Top of a robot's pedestal; a hollow riser that carries the robot's main beam stands on it. The origin is the middle of the part, x across and y along.

Requirements:
- Joins two steel tubes from below, 355.6 mm outside with 6 mm walls, at y ±300. The tubes are closed at the bottom and must not be sealed when they are welded.
- Carries the riser's foot, a frame of 500 x 1,100 mm and 25 mm thick. The riser's walls stand on it at x ±196 and y ±500, with gussets on the -x side at y ±340, so fasteners are reached only outside the walls.
- Tilting moment 11.4 kN m about the y axis.
- The riser is taken off for transport and must return to the same place.
- The tubes are welded on before the riser is fitted.
- 30 needed a year.

The riser comes off, so the joint is screwed, and the plate itself holds the threads, so no nuts have to be held from below. It is S235, 500 x 1,100 x 30 mm, flame-cut. The M16 threads go in after welding, because welding would move them.

Eight threads lie at x ±223, 27 mm outside the riser's walls, at y ±170 and ±440, clear of the gussets. Two more lie beyond one end wall. With the plate tilting about its long edge, the four screws on the far side share 11.4e6 / 473 = 24 kN, or 6 kN each.

Two 275.6 mm openings over the tubes vent them and still leave a 40 mm ring inside the tubes' outer edge.

Two 10 mm dowels, 756 mm apart on the diagonal, bring the riser back to its place. A tight pair drilled separately would not go together, so their holes are reamed through both pieces, bolted up after welding.

Without these twelve holes the riser can be neither screwed down nor located, so the model has them all. The ten M16 threads go right through, at x ±223, y ±170 and ±440, and at x ±130, y -524. The model shows them at their full 16 mm, but they are drilled 14 mm. The two 10 H7 dowel holes lie at x -223, y -305 and x 223, y 305.

The model, in CadQuery:

```python
"""Pedestal flange, with the threads and dowel holes for the riser's foot. The origin is the middle of its underside."""

import cadquery as cq

FLANGE_W = 500
FLANGE_L = 1100
FLANGE_T = 30
COLUMN_D = 355.6
COLUMN_GAP = 600

SCREW_SPOTS = [(x, y) for x in (-223, 223) for y in (-440, -170, 170, 440)] + [(-130, -524), (130, -524)]  # outside the riser's walls
DOWEL_SPOTS = [(-223, -305), (223, 305)]

result = (
    cq.Workplane("XY")
    .box(FLANGE_W, FLANGE_L, FLANGE_T, centered=(True, True, False))
    .edges("|Z")
    .fillet(10)
    .faces(">Z")
    .workplane(origin=(0, 0, 0))
    .pushPoints([(0, -COLUMN_GAP / 2), (0, COLUMN_GAP / 2)])
    .hole(COLUMN_D - 80)  # vents the columns
    .pushPoints(SCREW_SPOTS)
    .hole(16)  # M16 right through: shown at 16 mm, drilled 14 mm after welding
    .pushPoints(DOWEL_SPOTS)
    .hole(10)  # 10 H7, reamed together with the riser's foot after welding
)
```
